At a robot's shoulder a gear wheel stands still on an upright 17 mm post while the arm's motor walks round it. The pinion has 18 teeth of module 0.8 and 20 degrees, 36 mm from the post's axis, and the joint needs a ratio of 4. Torque reaches 13.3 N m and reverses. Take heights from the upper bearing's top. That inner ring is 19.9 mm across, and its 26 mm seat continues 5 mm up. The pinion's teeth can be used from 7.7 to 14.7 mm. The post has two opposite seats for keys 5 x 3 x 12 mm, and a nut 28 mm across clamps the wheel from above. A 4 mm dowel on the arm, 19 mm from the axis, reaches 11.6 mm up and must stop the arm just beyond its 150 degrees of travel. Midway through this it stands in line with one of the keys. A cover leaves 33 mm round the axis. The teeth are greased. 40 a year.

A ratio of 4 makes 72 teeth, 59.2 mm over the tips. At 13.3 N m a tooth carries 13.3/0.0288 = 460 N, which on a 7 mm face is about 190 MPa at the root, reversing. I hob it in 16MnCr5, harden the teeth against wear and grind the bore afterwards, because hardening moves it.

The hub, 24 mm across, goes down into the bearing's seat with 1 mm to spare all round. Its last millimetre is 19.6 mm across, so it presses on the inner ring alone.

Two keyways share 1.56 kN at the post's surface. Each key's straight 7 mm, standing 1.1 mm into the wheel, then sees about 100 MPa; one key would see double.

The dowel runs in an arc slot 4.8 mm wide through the web, spanning 156 degrees, so with its play it stops the arm some 4 degrees past each limit. For mass, a ring 4 mm deep is cut into the top face. It starts at 28.5 mm across, just outside the nut.

CAD program (CadQuery, mm):

```python
"""Swing gear. z points up the post; z = 0 lies 3.64 mm above the upper bearing's top, from which the brief takes its heights."""

import math
import cadquery as cq

SWING_RANGE = (-30, 120)
OVERRUN = 3  # the hard stops lie this far, and their slots' play, past the range
PLATE = 4.76
KEYS = {4: (4, 2.5), 5: (3, 1.9)}  # width: height and depth in the shaft, to DIN 6885-1 and -3
DOWEL_D = 4
MODULE = 0.8
BACKLASH = 0.03
SWING_TEETH = 72
GEAR_FACE, GEAR_LIFT = 7, 7.5  # a wheel's teeth begin GEAR_LIFT beyond the worm motor's face
SWING_STOP = 19
STOP_PLAY = 0.8
MOTOR_FACE = -3.4
SPINE_TOP = MOTOR_FACE + PLATE
SWING_HUB = SPINE_TOP - 5
POST_D = 17
SWING_GEAR_TOP = MOTOR_FACE + GEAR_LIFT + GEAR_FACE


def toothed(teeth, z0, z1):
    """A spur gear's body with involute teeth, one of them on +x."""
    pitch = MODULE * teeth / 2
    base, root, tip = pitch * math.cos(math.radians(20)), pitch - 1.25 * MODULE, pitch + MODULE

    def involute(r):
        angle = math.acos(min(base / r, 1))
        return math.tan(angle) - angle

    def point(r, tooth, side):
        angle = 2 * math.pi * tooth / teeth + side * ((math.pi * MODULE / 2 - BACKLASH) / (2 * pitch) + involute(pitch) - involute(r))
        return r * math.cos(angle), r * math.sin(angle)

    middle = (root + tip) / 2
    outline = cq.Workplane("XY", origin=(0, 0, z0)).moveTo(*point(root, 0, -1))
    for k in range(teeth):
        if k:
            outline = outline.lineTo(*point(root, k, -1))
        outline = (
            outline.threePointArc(point(middle, k, -1), point(tip, k, -1))
            .lineTo(*point(tip, k, 1))
            .threePointArc(point(middle, k, 1), point(root, k, 1))
        )
    return outline.close().extrude(z1 - z0)


def stop_span(travel):
    """Degrees between the centres of the slot's ends: the travel, with OVERRUN added at each end."""
    return travel[1] - travel[0] + 2 * OVERRUN


def stop_slot(radius, travel, dowel=DOWEL_D):
    """The arc about -x in which a joint's stop dowel runs."""
    half = math.radians(stop_span(travel) / 2)
    inner, outer = radius - (dowel + STOP_PLAY) / 2, radius + (dowel + STOP_PLAY) / 2

    def end(r, side):
        return -r * math.cos(half), side * r * math.sin(half)

    return (
        cq.Workplane("XY")
        .moveTo(*end(outer, 1))
        .threePointArc((-outer, 0), end(outer, -1))
        .tangentArcPoint(end(inner, -1), relative=False)
        .threePointArc((-inner, 0), end(inner, 1))
        .tangentArcPoint(end(outer, 1), relative=False)
        .close()
        .extrude(30, both=True)
    )


def key_depth(width):
    return KEYS[width][1]


def keyway_top(shaft, width):
    return shaft / 2 - key_depth(width) + KEYS[width][0] + 0.2


def tip_diameter(teeth):
    return MODULE * (teeth + 2)


KEY_W = 5
BORE_R = (POST_D + 0.01) / 2
GEAR_BOTTOM = SWING_GEAR_TOP - GEAR_FACE
BLANK_R = (tip_diameter(SWING_TEETH) + 1) / 2
# half section (radius, z), with its chamfers
SWING_GEAR = [
    (BORE_R + 0.3, SWING_HUB),
    (19.6 / 2, SWING_HUB),
    (19.6 / 2, SWING_HUB + 1),
    (24 / 2, SWING_HUB + 1),
    (24 / 2, GEAR_BOTTOM - 0.6),
    (24 / 2 + 0.6, GEAR_BOTTOM),
    (BLANK_R, GEAR_BOTTOM),
    (BLANK_R, SWING_GEAR_TOP),
    (BORE_R + 0.3, SWING_GEAR_TOP),
    (BORE_R, SWING_GEAR_TOP - 0.3),
    (BORE_R, SWING_HUB + 0.3),
]
SWING_RECESS = (SWING_STOP, SWING_GEAR_TOP, 4)
RECESS_CUTTER = (9.525, 0.762)


def recess(radius, z, depth):
    """The ring that a bull-nosed cutter leaves in a gear's face at z."""
    width, corner = RECESS_CUTTER
    section = cq.Sketch().push([(radius, z)]).rect(width, 2 * depth).reset().vertices().fillet(corner).reset()
    return cq.Workplane("XZ").placeSketch(section).revolve(360, (0, 0, 0), (0, 1, 0))


blank = cq.Workplane("XZ").polyline(SWING_GEAR).close().revolve(360, (0, 0, 0), (0, 1, 0))
keyways = cq.Workplane("XY").box(2 * keyway_top(POST_D, KEY_W), KEY_W, 100)

result = (
    toothed(SWING_TEETH, SWING_HUB, SWING_GEAR_TOP)
    .intersect(blank)
    .cut(recess(*SWING_RECESS))
    .cut(stop_slot(SWING_STOP, SWING_RANGE))
    .cut(keyways)
)
```
